Spilt drinks run down the hollow steel post of a kiosk's screen and into the electronics below. We need a closure for it, 200 a year.

The post is a channel, open at the back and at the top. Take its inner front face and the plate it stands on as datums. Inside it is 170 mm wide, with 3 mm radii in the front corners, and its sides reach 22 mm back. They run from 7 to 59 mm above the plate. A rubber collar grips the post all round, 10 to 13 mm above the plate, and needs a flush face across the open back.

A 5 mm lead with its USB-C plug already on, at most 14 mm across its corners, comes up the channel. It leaves at the top, in the middle, 11 mm behind the front face, through a split rubber grommet made for a 16 mm hole in a 2 mm panel, with lips 20 mm across. There is no load beyond the collar's squeeze. It is wiped with disinfectant.

What is missing is a back and a top, so I make a box that fills the channel and leave its front and bottom open for the lead. It is 168.5 by 21.5 mm and 52 high. Its back ends level with the channel's sides, so the rubber collar meets one unbroken outline.

The walls are 2 mm, which is also what the grommet clips into. Side walls run the full depth and give the sealant a broad strip to bed in. The front corners are rounded to 3 mm, to sit in the channel's bends.

It is printed in PA12 powder: 200 small boxes a year don't pay for a mould, and folded sheet would leave open corners to seal. The 16 mm hole passes the plug before the split grommet goes round the lead.

A box exactly as wide and as deep as the channel would leave the sealant no room, and paint or a slightly large print would make it jam. This one leaves 0.75 mm for sealant at each side and 0.5 mm at the front. At the back the sealant is wiped off level, so that the collar finds no groove.

The hole's middle is 11 mm behind the channel's front face, where the lead leaves. That is 9 mm from the inside of the back wall, where the grommet's lip needs 10. So I hollow the inside of the back wall by 1 mm behind the lip, 12 mm wide and 4 mm down from the roof. That leaves 1 mm of wall there, well above the collar's squeeze.

CAD program (FreeCAD, mm):

```python
"""Stand cover. Bedded in sealant, it shuts the back and the top of the stand's channel.

The stand is the screen's post. The plate it stands on has its top at z = 986 (TOP_FACE); the channel's inner front face is at y = -157, and y runs to the back.
"""

import FreeCAD as App
import Part
from FreeCAD import Vector

TOP_Z = 982
TOP_T = 4
TOP_FACE = TOP_Z + TOP_T
STAND_W = 176
STAND_T = 3
STAND_Y = (-160, -135)
STAND_KNEE = 1050
STAND_SIDES = (TOP_FACE + 7, STAND_KNEE - 5)
COVER_WALL = 2
SPLIT_GROMMET = (16, 5, 20)
SEALANT = (0.75, 0.5)  # room at each side, and at the front
LIP_HOLLOW = (12, 1, 4)  # in the back wall, for the grommet's lip: width, depth, height


def block(x, y, z):
    return Part.makeBox(abs(x[1] - x[0]), abs(y[1] - y[0]), abs(z[1] - z[0]), Vector(min(x), min(y), min(z)))


stand_grommet = Vector(0, (sum(STAND_Y) + STAND_T) / 2, STAND_SIDES[1])

x, front, rear, (low, top) = STAND_W / 2 - STAND_T - SEALANT[0], STAND_Y[0] + STAND_T + SEALANT[1], STAND_Y[1], STAND_SIDES
wide, deep, high = LIP_HOLLOW

cover = block((-x, x), (front, rear), (low, top))
front_corners = [e for e in cover.Edges if abs(e.CenterOfMass.x) > x - 0.01 and e.CenterOfMass.y < front + 0.01]
cover = cover.makeFillet(STAND_T, front_corners)
cover = cover.cut(block((COVER_WALL - x, x - COVER_WALL), (front, rear - COVER_WALL), (low, top - COVER_WALL)))
cover = cover.cut(block((-wide / 2, wide / 2), (rear - COVER_WALL, rear - COVER_WALL + deep), (top - COVER_WALL - high, top - COVER_WALL)))
cover = cover.cut(Part.makeCylinder(SPLIT_GROMMET[0] / 2, COVER_WALL, stand_grommet - Vector(0, 0, COVER_WALL)))

result = cover.removeSplitter()
Part.show(result)
```
